- Closes a hand opening in each end wall of a laser cutter's gantry, in front of the hollow beam's open end.
- Opening: 121 mm wide, 211 mm high, corner radius 10. Datum: its lower edge.
- Wall: 1.5 mm sheet steel, flat for at least 80 mm beyond the opening to both sides and above, and for 150 mm below.
- A solid aluminium pedestal backs the wall from 13 mm below the datum downward. The wall itself must be fixed to it in this area.
- Opened rarely, with one common tool. It must not rattle at 1 g.
- Metal dust outside; no pressure and no water.
- At the right end an energy chain runs 10 mm outside the wall, from 28 to 81 mm below the datum. It leaves the door free only when the gantry stands within 550 mm of its front end.
- 600 a year.

For an opening used a few times a year, hinges and a latch would only add parts that rattle. A flat plate with four M5 screws is enough: 1.52 mm DC01, laser cut, powder coated, no folds.

The plate is 173 x 361 mm with 8 mm corners. It laps the opening by 26 mm at each side and 30 mm at the top, which covers the edge and leaves room for the screws. It runs 120 mm below the opening.

The lower two screws sit 35 mm below the opening. There they pass through door and wall into the pedestal, so the same screws also hold the wall. The upper two, 15 mm above the opening, have only sheet behind them and go into press nuts. All holes are 5.5 mm. The part is symmetrical from face to face, so one door fits both ends of the gantry.

At the right end the chain hides the lower two screws. They need button heads: 1.5 mm of door and 2.75 mm of head leave 6 mm to the chain. To open this door, run the gantry to its front end and lock the machine off first.

The model, in build123d:

```python
"""Service door, drawn where it sits on the gantry: y runs to the rear, z up.

The opening's lower edge, the brief's datum, lies at z = 840 and the opening's middle at y = 104.5; x = 0 is the middle of the sheet.
"""

from build123d import *

RIGHT = (1, 0, 0)
REAR = (0, 1, 0)


def grid(us, vs):
    return [(u, v) for u in us for v in vs]


def spots(way, level, points):
    """Places on the face that looks this way at this level; points give the other two coordinates."""
    k = [abs(w) for w in way].index(1)
    return [Plane((*p[:k], level, *p[k:]), x_dir=REAR if k == 0 else RIGHT, z_dir=way).location for p in points]


def raised(places, height):
    return [p * Pos(0, 0, height) for p in places]


SKIN = 1.52
CLEAR = {3: 3.4, 4: 4.5, 5: 5.5, 6: 6.6, 8: 9, 10: 11}
DOOR_Y = (18, 191)
DOOR_Z = (720, 1081)
DOOR_SCREWS = grid((32, 177), (805, 1066))


def rod(d, low, high, places=(Pos(),), mode=Mode.ADD):
    with Locations(*raised(places, (low + high) / 2)):
        Cylinder(d / 2, abs(high - low), mode=mode)


def bore(places, d, depth):
    rod(d, -depth, 0, places, Mode.SUBTRACT)


def rounded(plane, us, vs, radius):
    with BuildSketch(plane) as sketch:
        with Locations((sum(us) / 2, sum(vs) / 2)):
            RectangleRounded(abs(us[1] - us[0]), abs(vs[1] - vs[0]), radius)
    return sketch.sketch


def across(x=0.0):
    """The (y, z) plane at x."""
    return Plane.YZ.offset(x)


with BuildPart() as door:
    extrude(rounded(across(), DOOR_Y, DOOR_Z, 8), amount=SKIN / 2, both=True)
    bore(spots(RIGHT, SKIN / 2, DOOR_SCREWS), CLEAR[5], SKIN)

result = door.part
```
